When the rigger lets go, this spring has to lay the jaws of a 3 t plate clamp on the plate; 5,000 a year. It sits round a 35 mm hub between walls 42 mm apart, astride a 16 mm thick arm, and turns that arm by pushing up under it at (36, -10) from the hub's axis, with its reaction in a 5 mm hole in each wall at (25, 8), to which a slot 5 mm wide and 5.5 mm deep leads down from the wall's top edge. With the jaws shut it needs at least 2 Nm, as the shackle's weight takes 0.7 Nm; opening winds it another 53°, where the hand has 150 N at a 40 mm lever, helped by that weight.

A double torsion spring pushes evenly on both sides of the arm. Its middle loop lies under the arm, a coil runs along the hub on each side, and the ends turn outward into the walls.

Each coil has 2.84 turns of 3 mm spring steel wire on a mean diameter of 43 mm. Wound up 32° at rest, the pair gives about 2.3 Nm, and 6.1 Nm fully open. The wire then bends at 3,050 / 2.65 = 1,150 MPa, which calls for grade DH of EN 10270-1: of its 1,840 MPa strength 70% is allowed, or 1,290 MPa. The hand needs (6.1 − 0.6) / 0.0396 = 139 N, as the weight's lever has shrunk from 46 mm too, which leaves 11 N for joint friction. Winding it up 38° at rest would give 2.7 Nm with the jaws shut, but 6.5 Nm fully open, where the hand would need (6.5 − 0.6) / 0.0396 = 149 N and joint friction could take it past 150 N. The model below shows the fitted shape, which is the same for either winding; the free one sets it, and is given in the model's heading.

Thicker wire has no room: the coils end 0.6 mm short of the walls, and 3.5 mm wire would run into them. Opening shrinks the coils from 40 to about 38 mm inside, which still clears the hub.

The wire is bent on a former with radii of 3 mm at the corners, which makes 4.5 mm at the wire's middle, then stress relieved at 300 °C. It leaves the former in its free shape, with 2.75 turns on a mean diameter of 44.4 mm; winding it up 32° brings it to the drawn one.

The part in CadQuery (millimetres):

```python
"""Spring. Double torsion spring: a middle loop, a coil on each side, and ends turned outward.

Drawn as fitted with the jaws shut, so already wound up by 32 degrees.
Its free shape has 2.75 turns in each coil, on a mean diameter of 44.4 mm.
"""

from math import atan2, cos, degrees, radians, sin, sqrt
import cadquery as cq


def polar(radius, angle):
    return cq.Vector(radius * cos(radians(angle)), radius * sin(radians(angle)), 0)


TOP_PIN = cq.Vector(55, 172, 0)
SPRING_HOLE = cq.Vector(80, 180, 0)
WIRE = 3
COIL_R = 21.5
COIL_PITCH = 3.2
TURNS = 3
WIRE_BEND = 4.5
LOOP_AT, LOOP_LEG, LOOP_HALF, END_AT = 39, 30, 9.8, 26
HOOK = SPRING_HOLE - TOP_PIN
END_LEG = sqrt(HOOK.Length**2 - COIL_R**2)
END_ANGLE = degrees(atan2(HOOK.y, HOOK.x) - atan2(END_LEG, COIL_R))
WRAP = TURNS * 360 + END_ANGLE - LOOP_AT
COIL_TOP = LOOP_HALF + COIL_PITCH * WRAP / 360
SPRING_LOOP = polar(COIL_R, LOOP_AT) + polar(LOOP_LEG, LOOP_AT - 90)

low, high = cq.Vector(0, 0, LOOP_HALF), cq.Vector(0, 0, COIL_TOP)

# Each leg lies in a plane tangent to the coil: local x along the wire, local y along the hub
loop_path = (
    cq.Workplane(cq.Plane(polar(COIL_R, LOOP_AT), polar(1, LOOP_AT + 90), polar(1, LOOP_AT)))
    .moveTo(-LOOP_LEG, 0)
    .lineTo(-LOOP_LEG, LOOP_HALF - WIRE_BEND)
    .tangentArcPoint((WIRE_BEND, WIRE_BEND))
    .lineTo(0, LOOP_HALF)
    .wire()
)
end_path = (
    cq.Workplane(cq.Plane(polar(COIL_R, END_ANGLE), polar(1, END_ANGLE + 90), polar(1, END_ANGLE)))
    .moveTo(0, COIL_TOP)
    .lineTo(END_LEG - WIRE_BEND, COIL_TOP)
    .tangentArcPoint((WIRE_BEND, WIRE_BEND))
    .lineTo(END_LEG, END_AT)
    .wire()
)
coil_path = cq.Workplane(
    obj=cq.Wire.makeHelix(COIL_PITCH, COIL_TOP - LOOP_HALF, COIL_R, low).rotate(
        cq.Vector(0, 0, 0), cq.Vector(0, 0, 1), LOOP_AT
    )
)

loop_leg = cq.Workplane("XY", origin=SPRING_LOOP.toTuple()).circle(WIRE / 2).sweep(loop_path)
end_leg = (
    cq.Workplane(cq.Plane(polar(COIL_R, END_ANGLE) + high, normal=polar(1, END_ANGLE + 90)))
    .circle(WIRE / 2)
    .sweep(end_path)
)
coil = (
    cq.Workplane(cq.Plane(polar(COIL_R, LOOP_AT) + low, normal=polar(1, LOOP_AT + 90)))
    .circle(WIRE / 2)
    .sweep(coil_path, isFrenet=True)
)

result = loop_leg.union(end_leg).union(coil).mirror("XY", union=True)
```
